- A robot's column turns a little more than a full circle. This loose piece lies in a track on the fixed base, is pushed along by a lug under the column, and passes the final blow to a buffer at either end.
- Datum: the column's axis, the track's floor (z = 0) and the track's middle (0°).
- Track: radius 279 to 327, 42 deep, greased.
- Lug: radius 281 to 319, 10° wide, underside at z = 44. Its centre must be stopped 5.5° past the track's middle, each way.
- Column plate: underside at z = 66. Keep 5 mm clear of it.
- Buffers: faces of 32 diameter, centred at z = 20, radius 307 and ±27°. Each face is turned 12.5° from the radial direction.
- Worst blow: 150 kN at radius 300.
- 1,500 a year.

The angles settle the plan. From the lug's stopping place to the buffer there are 27 − 5.5 − 5 = 16.5°, to be shared by half the head and half the foot. I give the head 8° in all and the foot 25°. The long foot reaches back under the lug, so the dog can't tip up when it is pushed high and stopped low.

The foot fills the track's depth with 0.2 mm of play on each side. Its ends are flat and turned to meet the buffers squarely. The head rises to 60 mm, 6 mm under the plate, and the lug bears on 16 mm of its height.

At the head's root the section is 38 × 42 mm. The blow gives 150,000/1,596 = 94 MPa in shear and, on a 10 mm lever, about 134 MPa in bending. S355 carries that. The piece is flame cut from plate and milled all over where it slides.

CAD program (CadQuery, mm):

```python
"""Trailing dog. It slides in grease, and the column's plate keeps it in its track."""

import math
import cadquery as cq


def polar(r, angle):
    return r * math.cos(math.radians(angle)), r * math.sin(math.radians(angle))


def both_sides(points):
    return [*points, *((x, -y) for x, y in reversed(points))]


TRACK_R, TRACK_DEEP, DOG_PLAY = (279, 327), 42, 0.4
DOG_FOOT, DOG_HEAD, DOG_HEAD_R, DOG_HIGH = 25, 8, (281, 319), 60  # degrees of its foot and its head; the lug lies over the foot's heel, so that it can't tip
CRUSH_R = 300
BUFFER_FACE = -CRUSH_R * math.tan(math.radians(DOG_FOOT / 2))  # along a buffer's axis, from where it touches the circle of radius CRUSH_R


def dog_foot():
    """Its ends meet the buffers squarely."""
    inner, outer = TRACK_R[0] + DOG_PLAY / 2, TRACK_R[1] - DOG_PLAY / 2
    inner_end, outer_end = (
        polar(r, DOG_FOOT + math.degrees(math.asin(BUFFER_FACE / r))) for r in (inner, outer)
    )
    a, b, c, d = both_sides([inner_end, outer_end])
    return (
        cq.Workplane("XY")
        .moveTo(*a)
        .lineTo(*b)
        .threePointArc((outer, 0), c)
        .lineTo(*d)
        .threePointArc((inner, 0), a)
        .close()
        .extrude(TRACK_DEEP)
        .edges("|Z")
        .fillet(2)
    )


def dog_head():
    return (
        cq.Workplane("XY")
        .polyline(both_sides([polar(r, DOG_HEAD / 2) for r in DOG_HEAD_R]))
        .close()
        .extrude(DOG_HIGH)
        .edges("|Z")
        .fillet(2)
    )


result = dog_foot().union(dog_head())
```
